Ten a year of a protective hoop, please. It is the upper of two that cross at right angles over a transponder head on an underwater vehicle.

The datum is the underside of a steel base ring, 3 mm thick, at its centre. The hoop's two feet go into through holes of 6.2 mm, 146 mm apart, and are joined to the ring there. The lower hoop is already in place: 6 mm rod, its top 88 mm above the datum at the centre. The two must touch where they cross, so that they can be joined and share the load. The transponder's head is 48 mm across and stays under 40 mm high.

A slack line may drag across the top with 100 N in any level direction. Nothing on the hoop should hook it. The part lives in sea water.

Rod fits the holes directly, and a round surface lets a line slide off. I take 6 mm rod of 316, bent cold in two places and passivated after welding.

The centreline of the top runs at 91 mm, so its underside is at 88 mm and rests on the lower hoop. Both corners have a centreline radius of 15 mm, which is gentle for 6 mm rod and leaves no sharp shoulder. The feet end flush with the ring's underside.

For a pull in the hoop's own plane, each leg takes 50 N. With both ends held, the moment at the ring is about 0.61 × 50 × 88 = 2.7 N m. On the rod's 21.2 mm³ that is 127 MPa, against a yield of about 205 MPa. Rod of 5 mm would go past 215 MPa. A pull across the plane is carried mainly by the lower hoop, through the crossing.

CAD program (CadQuery, mm):

```python
"""High hoop."""

import cadquery as cq

HOOP_R = 73
HOOP_D = 6
HOOP_H = 85
HOOP_BEND = 15


def hoop(height):
    path = (
        cq.Workplane("XZ")
        .moveTo(-HOOP_R, 0)
        .lineTo(-HOOP_R, height - HOOP_BEND)
        .tangentArcPoint((-HOOP_R + HOOP_BEND, height), relative=False)
        .lineTo(HOOP_R - HOOP_BEND, height)
        .tangentArcPoint((HOOP_R, height - HOOP_BEND), relative=False)
        .lineTo(HOOP_R, 0)
    )
    return cq.Workplane("XY", origin=(-HOOP_R, 0, 0)).circle(HOOP_D / 2).sweep(path)


def make_high_hoop():
    return hoop(HOOP_H + HOOP_D)


result = make_high_hoop()
```
